Of two ribbons one burns and the other is a spare; the hot one gives off electrons in all directions. This part, at the ribbons' own potential, must turn them toward +z and gather them to the axis.

Origin: on the axis, at the level of the ribbons' ends.
- Ribbons run from x = -4 to 4 mm, within 0.9 mm of the x axis, and arch up to z = 0.75 mm when hot.
- Support and contact: the common post's arm, a 1.3 mm wire along y at x = -4, underside at z = -1.3, straight from y = -1.4 to 1.2.
- Two other posts, at a different potential, have their inner faces at x = 3.35.
- A surrounding electrode, up to 160 V away, has a 16 mm bore and a roof at z = 3.45.
- It is fitted after the ribbons are in place, without touching them.
- Vacuum, beside a 2.5 W filament. 300 pieces a year.

Because the ribbons are already welded when this part arrives, it has to slide in from the side. It is a U of 0.2 mm stainless foil: a floor below the ribbons, one side wall and a hood above. At 300 a year it is laser cut and folded over a mandrel, with 0.3 mm inside radii.

The floor's top lies at z = -1.3, level with the underside of the common arm. A 2.4 mm wide tab runs from it under that arm, where it is spot-welded; this both holds and connects the tray.

The tray is 5.2 mm long, which leaves 0.75 mm to the other two posts. The hood's underside is at z = 1.3, about 0.5 mm over a hot ribbon, and its top is nearly 2 mm below the surrounding electrode's roof. Electrons leave through a 3.4 mm hole on the axis.

CAD program (build123d, mm):

```python
"""Repeller tray. A floor behind the ribbons, with a tab under the common post, folded over them as a pierced hood.

Here z = 0 is the floor's underside, 1.5 mm below the ribbons' ends.
"""

from build123d import *

TRAY_L, TRAY_W, TRAY_H, TRAY_BEND_R, TRAY_TAB_L, TRAY_TAB_W = 5.2, 6.4, 3, 0.3, 5.5, 2.4
TRAY_HOLE_D = 3.4  # in the hood over the ribbons; it gathers the electrons to the axis
FOIL_T = 0.2

with BuildPart() as tray:
    with BuildSketch(Plane.YZ):
        with Locations((-TRAY_W / 2, TRAY_H / 2)):
            RectangleRounded(2 * TRAY_W, TRAY_H, TRAY_BEND_R + FOIL_T)
            RectangleRounded(2 * (TRAY_W - FOIL_T), TRAY_H - 2 * FOIL_T, TRAY_BEND_R, mode=Mode.SUBTRACT)
    extrude(amount=TRAY_L / 2, both=True)
    split(bisect_by=Plane.XZ.offset(TRAY_W / 2), keep=Keep.BOTTOM)
    Box(TRAY_TAB_L, TRAY_TAB_W, FOIL_T, align=(Align.MAX, Align.CENTER, Align.MIN))
    with Locations((0, 0, TRAY_H)):
        Hole(TRAY_HOLE_D / 2, FOIL_T)

result = tray.part
```
